Each rotor of a toy aircraft has two loose blades, which hang on pins of the hub. Your part closes the hub from above, so that they can swing but never come off. An owner must be able to open it to change a blade.

Take the top of the hub's middle post as z 0. The post is 3.2 mm across, with a 0.95 mm pilot 2.5 mm deep; the steel rotor shaft lies directly below that. The pins are 1.6 mm thick, 4.6 mm to either side of the middle, and end at z 0.6 with a 0.3 mm chamfer. The hub's plate below is a slot shape, 15.4 × 6.2 mm. The blades' eyes reach up to z -0.1.

At 14,800 rpm each blade pulls outward on its pin with 10 N, and up to half of that can reach you. Crashes are normal. Make 800,000 a year.

Opening it calls for a single screw in the middle post, a 1.2 × 3 tapping screw. The cap is 1.5 mm thick and the head is sunk 0.5 mm, so 1 mm of plastic lies under it. The screw then bites 2 mm of the post and stops 0.5 mm short of the shaft.

The outline copies the hub's plate, 15.4 × 6.2 mm, and covers both blade eyes. Blind holes of 1.7 mm, 0.7 deep, take the pins' ends and prop them against the blades' pull. Only 0.3 mm of each pin there is at full thickness, so 5 N bears with 5 / (1.6 × 0.3) = 10 MPa, well within ABS.

The two pins also keep the cap from turning with its screw.

On top, fields 0.4 mm deep leave a grid of 0.5 mm ribs and a ring round the screw. The part is moulded in ABS, parted at its flat underside and gated at one end.

The model, in CadQuery:

```python
"""Hub cap. Its underside, which lies on the hub's post at the brief's z 0, is drawn at z 11.2."""

import cadquery as cq

WALL = 1
DRAFT = 2
GAP = 0.1  # round a piece that is set into another
CLEAR_D = 1.4
COUNTERBORE_D = 2.9
BLADE_PIVOT, HUB_W = 4.6, 6.2
HUB_PLATE = 8.6
PIN_D = 1.6
PIN_IN_CAP = 0.6
EYE_T = 1.4
EYE_PLAY = 0.2
CAP_FOOT, CAP_T, CAP_RIB, CAP_POCKET, CAP_SINK = HUB_PLATE + WALL + EYE_T + EYE_PLAY, 1.5, 0.5, 0.4, 0.5
CAP_TOP = CAP_FOOT + CAP_T
HUB_L = 2 * BLADE_PIVOT + HUB_W

foot = cq.Workplane("XY", origin=(0, 0, CAP_FOOT))
top = cq.Workplane("XY", origin=(0, 0, CAP_TOP))

# the fields between the ribs
fields = (
    top.slot2D(HUB_L - 2 * CAP_RIB, HUB_W - 2 * CAP_RIB)
    .extrude(-CAP_POCKET)
    .cut(top.rect(HUB_L, CAP_RIB).extrude(-CAP_POCKET))
    .cut(top.rarray(BLADE_PIVOT - CAP_RIB / 2, 1, 3, 1).rect(CAP_RIB, HUB_W).extrude(-CAP_POCKET))
    .cut(top.circle(COUNTERBORE_D / 2 + CAP_RIB).extrude(-CAP_POCKET))
)
pins = foot.rarray(2 * BLADE_PIVOT, 1, 2, 1).circle((PIN_D + GAP) / 2).extrude(PIN_IN_CAP + GAP)

cap = (
    foot.slot2D(HUB_L, HUB_W)
    .extrude(CAP_T, taper=DRAFT)
    .cut(fields)
    .copyWorkplane(top)
    .pushPoints([(0, 0)])
    .cboreHole(CLEAR_D, COUNTERBORE_D, CAP_SINK)
    .cut(pins)
)

result = cap
```
